Fixed body of a guide unit: it carries two sliding rods and an electric cylinder between them. Datum: drive line at the front face; x across, z rearward, mm.

- Rods: 10 dia, x ±45. Four ball bushings, 17 dia x 26, plastic end rings 17.08, centred at z 13.5 and 71.5; a 1 mm ring, sprung to 17.8, backs each. Pitch within 0.01, no adjustment.
- Cylinder: 40 square, on the drive line. M5x12 screws from below at x ±9, z 30 and 55, at least 8 engaged; 7 mm centring sleeves at x 0, z 17.5 and 77.5.
- Machine: M6 screws from above at x ±30, z 17.5, 42.5, 67.5. Centring sleeves, 9 mm: below at the outer four; on top at z 30 and 55, over M6 threads. Size 5 slot nuts on top.
- Load: 450 N per front bushing.
- Room: 135 wide, 55 high. 0 to 50 °C, dry.
- 2,000 a year.

Channel, foot and nut slots all run lengthwise, so at 2,000 a year I extrude the section in 6063-T6, saw it to 85 mm and machine the locating faces, the bores and the holes. It is 120 mm wide and 50 high.

The 17 mm bores are reamed right through, which keeps front and rear bushings on one line. Grooves whose far walls lie 27.5 mm in from each end take the rings, so each bushing stops 0.5 mm inside its end.

The channel is 40.6 mm wide. A bed 34 mm wide stands 0.5 mm up from its floor, so the cylinder rests on a milled face, clear of the corner radii. Under it 8.7 mm remain. The M5 heads sink 5.2 mm, leaving 3.5 under the head and 8.5 mm of screw for the cylinder.

That floor is thin enough to bend when the housing is screwed down, and bending shifts the bore pitch. Sole and shoulders are therefore milled flat within 0.01 mm, and a shallow relief 30 mm wide keeps the sole's middle off the machine. The outside is anodised.

The model, in build123d:

```python
"""Housing. The origin is on the drive line at the front face: X across, Y up, +Z forward, so the brief's z is -Z here."""

import math
from build123d import *

ROD_PITCH = 90
AXIS_HEIGHT = 29  # drive line above the sole
CROWN_FLAT = 100  # the housing is flat over this width and falls away beyond it
CROWN_R = 50
EDGE_R = 0.5  # long edges of the sections
LEAD_IN = 0.3
M5_CLEAR = 5.5
M5_SINK, M5_SINK_DEPTH = 9.5, 5.2
M6, M6_PITCH = 6, 1
M6_CLEAR = 6.6
M6_SINK, M6_SINK_DEPTH = 11, 6.5
SEAT_9, SEAT_9_DEPTH = 9, 2.1
SEAT_7, SEAT_7_DEPTH = 7, 1.6
HOUSING_W = 120
HOUSING_H = 42  # without the foot
HOUSING_L = 85
FOOT_W = 75  # at the sole
FOOT_ANGLE = 20
FOOT_R = 1
RELIEF_W, RELIEF_DEPTH, RELIEF_R = 30, 0.3, 1.5
CHANNEL_W = 40.6  # takes the cylinder's 40 mm square body
CHANNEL_FLOOR = 20  # +-0.05 under the line of the bushing bores
BED_W, BED_H = 34, 0.5  # the cylinder lies on this milled pad, clear of the channel's corners
SLOT_PITCH = 85  # two slots for size 5 slot nuts
SLOT_MOUTH, SLOT_LIP, SLOT_DEPTH = 5, 1.8, 6.4
SLOT_FLOOR_W, SLOT_ANGLE = 4.4, 45
SLOT_TIP_R, SLOT_FLOOR_R = 0.7, 2
ROW_PITCH = 60  # between the shoulders' rows of holes
HOLE_PITCH = 25  # along a row
TOP_THREAD_DEPTH, TOP_DRILL_DEPTH = 14, 18  # M6 under the centring seats
CYLINDER_HOLES = (18, 25)  # across and along the middle of the channel floor
BED_SEAT_FRONT, BED_SEAT_PITCH = 17.5, 60  # two ZBH-7 hold the piston rod's end within 0.3 of the drive line at full stroke
BUSHING_D = 17
BUSHING_L = 26
BUSHING_SUNK = 0.5  # +-0.4 under the housing's ends, so that the bushings stand as far apart as they can
RING_T = 1
GROOVE_D, GROOVE_W = 17.8, 1.1
GROOVE_DEPTH = BUSHING_SUNK + BUSHING_L + RING_T  # of the wall that the ring bears on
SIDES = (-1, 1)
ROD_PLACES = [(s * ROD_PITCH / 2, 0) for s in SIDES]
FIXING_PLACES = [(s * ROW_PITCH / 2, -HOUSING_L / 2 + k * HOLE_PITCH) for s in SIDES for k in (-1, 0, 1)]
TOP_SEAT_PLACES = [(s * ROW_PITCH / 2, -HOUSING_L / 2 + t * HOLE_PITCH / 2) for s in SIDES for t in SIDES]
SOLE_SEAT_PLACES = [(s * ROW_PITCH / 2, -HOUSING_L / 2 + t * HOLE_PITCH) for s in SIDES for t in SIDES]
CYLINDER_PLACES = [(s * CYLINDER_HOLES[0] / 2, -HOUSING_L / 2 + t * CYLINDER_HOLES[1] / 2) for s in SIDES for t in SIDES]
BED_SEAT_PLACES = [(0, -BED_SEAT_FRONT - k * BED_SEAT_PITCH) for k in (0, 1)]
DOWN = (Align.CENTER, Align.CENTER, Align.MAX)


def at_level(shapes, y):
    """The corners of a sketch that lie at height y."""
    return shapes.filter_by_position(Axis.Y, y - 0.01, y + 0.01)


def on_top(places, height=HOUSING_H / 2):
    """Places on the shoulders, or at another height, for holes that go down."""
    return [Location((x, height, z), (-90, 0, 0)) for x, z in places]


def on_sole(places, rise=0):
    """Places on the sole, for holes that go up."""
    return [Location((x, rise - AXIS_HEIGHT, z), (90, 0, 0)) for x, z in places]


def on_back(places, depth):
    """Places on a rear face, for holes that go forward."""
    return [Location((x, y, -depth), (180, 0, 0)) for x, y in places]


def crowned(width, height):
    """The outline of the housing without its foot: a bar whose top and bottom arch inward toward its ends."""
    flat, end = CROWN_FLAT / 2, width / 2
    side = height / 2 - CROWN_R + math.sqrt(CROWN_R**2 - (end - flat) ** 2)
    with BuildSketch() as outline:
        with BuildLine():
            for s in SIDES:
                Line((-flat, s * height / 2), (flat, s * height / 2))
                Line((s * end, -side), (s * end, side))
                for t in SIDES:
                    TangentArc((s * flat, t * height / 2), (s * end, t * side), tangent=(s, 0))
        make_face()
        fillet(at_level(outline.vertices(), side) + at_level(outline.vertices(), -side), EDGE_R)
    return outline.sketch


def nut_slot():
    """A size 5 slot, with the middle of its mouth at the origin."""
    wide = SLOT_FLOOR_W / 2 + (SLOT_DEPTH - SLOT_LIP) / math.tan(math.radians(SLOT_ANGLE))
    half = [(SLOT_FLOOR_W / 2, -SLOT_DEPTH), (wide, -SLOT_LIP), (SLOT_MOUTH / 2, -SLOT_LIP), (SLOT_MOUTH / 2, 0)]
    with BuildSketch() as slot:
        Polygon(*half, *[(-x, y) for x, y in reversed(half)], align=None)
        lips = at_level(slot.vertices(), -SLOT_LIP).sort_by(Axis.X)
        fillet([lips[0], lips[3]], SLOT_TIP_R)
        fillet(at_level(slot.vertices(), -SLOT_LIP).sort_by(Axis.X)[1:3], EDGE_R)
        fillet(at_level(slot.vertices(), -SLOT_DEPTH), SLOT_FLOOR_R)
    return slot.sketch


def housing_section(bed_stock=0):
    """The extruded section, about the drive line."""
    top, foot_h = HOUSING_H / 2, AXIS_HEIGHT - HOUSING_H / 2
    root = FOOT_W / 2 + foot_h * math.tan(math.radians(FOOT_ANGLE))
    body, slot = crowned(HOUSING_W, HOUSING_H), nut_slot()
    with BuildSketch() as section:
        add(body)
        Polygon((-root, -top), (-FOOT_W / 2, -AXIS_HEIGHT), (FOOT_W / 2, -AXIS_HEIGHT), (root, -top), align=None)
        fillet(at_level(section.vertices(), -AXIS_HEIGHT), FOOT_R)
        fillet(at_level(section.vertices(), -top).filter_by_position(Axis.X, -root - 1, root + 1), FOOT_R)
        relief_run = math.sqrt(RELIEF_R**2 - (RELIEF_R - RELIEF_DEPTH) ** 2)
        with Locations((0, -AXIS_HEIGHT + RELIEF_DEPTH - RELIEF_R)):
            SlotCenterToCenter(RELIEF_W - 2 * relief_run, 2 * RELIEF_R, mode=Mode.SUBTRACT)
        with Locations((0, -CHANNEL_FLOOR - BED_H)):
            RectangleRounded(CHANNEL_W, 2 * HOUSING_H, EDGE_R, align=(Align.CENTER, Align.MIN), mode=Mode.SUBTRACT)
            Trapezoid(BED_W + 2 * BED_H, BED_H + bed_stock, 45, align=(Align.CENTER, Align.MIN))
        with Locations([(s * SLOT_PITCH / 2, top) for s in SIDES]):
            add(slot, mode=Mode.SUBTRACT)
        fillet(at_level(section.vertices(), top).sort_by(Axis.X)[1:-1], EDGE_R)
    return section.sketch


section = housing_section()
with BuildPart() as housing:
    extrude(section, amount=HOUSING_L, dir=(0, 0, -1))
    # Bushing bores, reamed right through, with a lead-in at each end
    with Locations(ROD_PLACES + on_back(ROD_PLACES, HOUSING_L)):
        CounterSinkHole(BUSHING_D / 2, BUSHING_D / 2 + LEAD_IN, HOUSING_L, 90)
    # Grooves for the snap rings
    with Locations([(x, y, z) for x, y in ROD_PLACES for z in (GROOVE_W - GROOVE_DEPTH, GROOVE_DEPTH - HOUSING_L)]):
        Cylinder(GROOVE_D / 2, GROOVE_W, align=DOWN, mode=Mode.SUBTRACT)
    # Counterbored holes for the M6 screws that hold the unit down
    with Locations(on_top(FIXING_PLACES)):
        CounterBoreHole(M6_CLEAR / 2, M6_SINK / 2, M6_SINK_DEPTH, HOUSING_H / 2 + AXIS_HEIGHT)
    # Centring seats over M6 threads, for hanging the unit by its top
    with Locations(on_top(TOP_SEAT_PLACES)):
        CounterBoreHole(M6 / 2, SEAT_9 / 2, SEAT_9_DEPTH, TOP_THREAD_DEPTH)
        Hole((M6 - M6_PITCH) / 2, TOP_DRILL_DEPTH)
    # Centring seats in the sole
    with Locations(on_sole(SOLE_SEAT_PLACES)):
        Hole(SEAT_9 / 2, SEAT_9_DEPTH)
    # Holes for the cylinder's M5 screws
    with Locations(on_sole(CYLINDER_PLACES, RELIEF_DEPTH)):
        CounterBoreHole(M5_CLEAR / 2, M5_SINK / 2, M5_SINK_DEPTH, AXIS_HEIGHT - CHANNEL_FLOOR)
    # Centring seats that set the cylinder on the drive line
    with Locations(on_top(BED_SEAT_PLACES, -CHANNEL_FLOOR)):
        Hole(SEAT_7 / 2, SEAT_7_DEPTH)

result = housing.part
```
